At each end of a toy's 3 mm hexagon crankshaft, a crank swings one leg and works one arm. Datum: the face of the eccentric that it seats against, measured outwards. The shaft ends at 4.6 mm. A 2 mm peg on the eccentric, 2 mm long and 4.8 mm off the axis, marks the leg's side.

- Arm rod: a 12.8 mm eye from 0.15 to 2.85 mm, thrown 3.3 mm towards the leg's side. It must not come off.
- Leg: a 6.05 mm slot from 8.9 to 14.3 mm, driven at 5 mm radius.
- Torso: a 21.6 mm cup from 3.3 to 5.4 mm, which backs the crank when a leg is forced, then an 18.8 mm hole out to 8.2 mm.

A held leg puts 40 N on the drive at mid-swing. Speed 52 rpm, greased. 400,000 are needed yearly.

Everything steps outwards along one direction, so a single acetal moulding can do it, parted at the disc's face. Acetal also slides well in the leg's slot.

First comes a 12.6 mm lobe for the rod, 3 mm long. A 21 mm disc follows. It overlaps the rod's eye by 0.8 mm on the tight side, and has 0.3 mm in the cup before the torso takes the load.

The leg pin is 6 mm where it runs in the slot, on an 8 mm root that ends just short of the leg. With 40 N in the middle of its contact with the slot, both steps see about 5 MPa: 40 x 6/50 at the disc and 40 x 2.4/20 at the shoulder. A 2.8 mm core keeps the pin from sinking and receives the timing peg, so the crank goes on one way only. The hexagon hole is blind, and its floor stops the shaft. The gate lies on a flat 0.5 mm below the rim, so its stub cannot rub in the cup.

The model, in FreeCAD:

```python
"""Crank. A lobe for the arm rod, a disc that keeps the rod on, and the pin that swings the leg, on a stout root. The shaft ends on the floor of its hole."""

import math
import FreeCAD as App
import Part
from FreeCAD import Vector

PIN_DRAFT, LEAST_DRAFT = 0.7, 0.55
GATE_SUNK = 0.5  # below a face that runs past another piece
HIP_FLOOR = 25.5
HEX = 3
HEX_GRIP = 0.09
CRANK_RADIUS, CRANK_PIN_D, CRANK_PIN_ROOT_D, THROW = 5, 6, 8, 3.3
LOBE_D = 12.6
DISC_D = 21
ROD_X = 17.45
LINK_WIDE = 2.7
CRANK_X = 17.3
SHAFT_END = 21.9
CRANK_FACE = 22.3
CRANK_PIN_TIP = 31.3


def polar(at, length, angle):
    return (at[0] + length * math.cos(math.radians(angle)), at[1] + length * math.sin(math.radians(angle)))


def post(at, d, tip, root, draft=PIN_DRAFT):
    """A round boss or core pin along Z, d across at its tip and wider toward its root."""
    height = abs(root - tip)
    base, way = Vector(*at, tip), Vector(0, 0, root - tip)
    if not draft:
        return Part.makeCylinder(d / 2, height, base, way)
    return Part.makeCone(d / 2, d / 2 + height * math.tan(math.radians(draft)), height, base, way)


def peg(at, d, root, tip):
    """A peg, or the pin that forms a hole: d across at its root, with the least draft."""
    return post(at, d, root, tip, -LEAST_DRAFT)


def nosed(pin, tip, lead):
    """A round pin with a chamfer on its end at that height."""
    circles = [e for e in pin.Edges if isinstance(e.Curve, Part.Circle)]
    return pin.makeChamfer(lead, [min(circles, key=lambda e: abs(e.Curve.Center.z - tip))])


def outline(corners, z):
    """A closed wire."""
    points = [Vector(x, y, z) for x, y in corners]
    return Part.makePolygon(points + points[:1])


def oblong(x0, x1, y0, y1):
    return [(x0, y0), (x1, y0), (x1, y1), (x0, y1)]


def hexagon(grow=0):
    """The corners of the shaft's hexagon, with each flat moved out by grow."""
    radius = ((HEX - HEX_GRIP) / 2 + grow) / math.cos(math.radians(30))
    return [polar((0, 0), radius, 60 * k) for k in range(6)]


def shaft_hole(end):
    """The hexagon hole that is pressed on the crankshaft, with a funnel at one face."""
    hole = Part.Face(outline(hexagon(), -1)).extrude(Vector(0, 0, end + 1))
    wide = -0.05 + 0.7 * math.tan(math.radians(30))
    funnel = Part.makeLoft([outline(hexagon(-0.05), 0.6), outline(hexagon(wide), -0.1)], True, True)
    return hole.fuse(funnel)


lobe, disc, tip, pin = ROD_X + LINK_WIDE + 0.15 - CRANK_X, CRANK_FACE - CRANK_X, CRANK_PIN_TIP - CRANK_X, (CRANK_RADIUS, 0)
root = HIP_FLOOR + 0.4 - CRANK_X

crank = nosed(post((THROW, 0), LOBE_D, 0, lobe, 0), 0, 0.3).multiFuse([
    post((0, 0), DISC_D, lobe, disc, 0),
    post((0, 0), 6, disc + 1, disc),
    nosed(peg(pin, CRANK_PIN_ROOT_D, disc, root), root, 0.9),
    nosed(peg(pin, CRANK_PIN_D, root, tip), tip, 1),
]).removeSplitter()
crank = crank.cut(shaft_hole(SHAFT_END - CRANK_X))
crank = crank.cut(peg(pin, 2.8, -0.1, tip - 3))

# a flat for the gate
grown = disc * math.tan(math.radians(LEAST_DRAFT))
flat = GATE_SUNK - DISC_D / 2
gate = Part.makeLoft([
    outline(oblong(-DISC_D, flat, -5, 5), disc),
    outline(oblong(-DISC_D - grown, flat + grown, -5 - grown, 5 + grown), 0),
], True, True)
crank = crank.cut(gate).removeSplitter()

result = crank
Part.show(result)
```
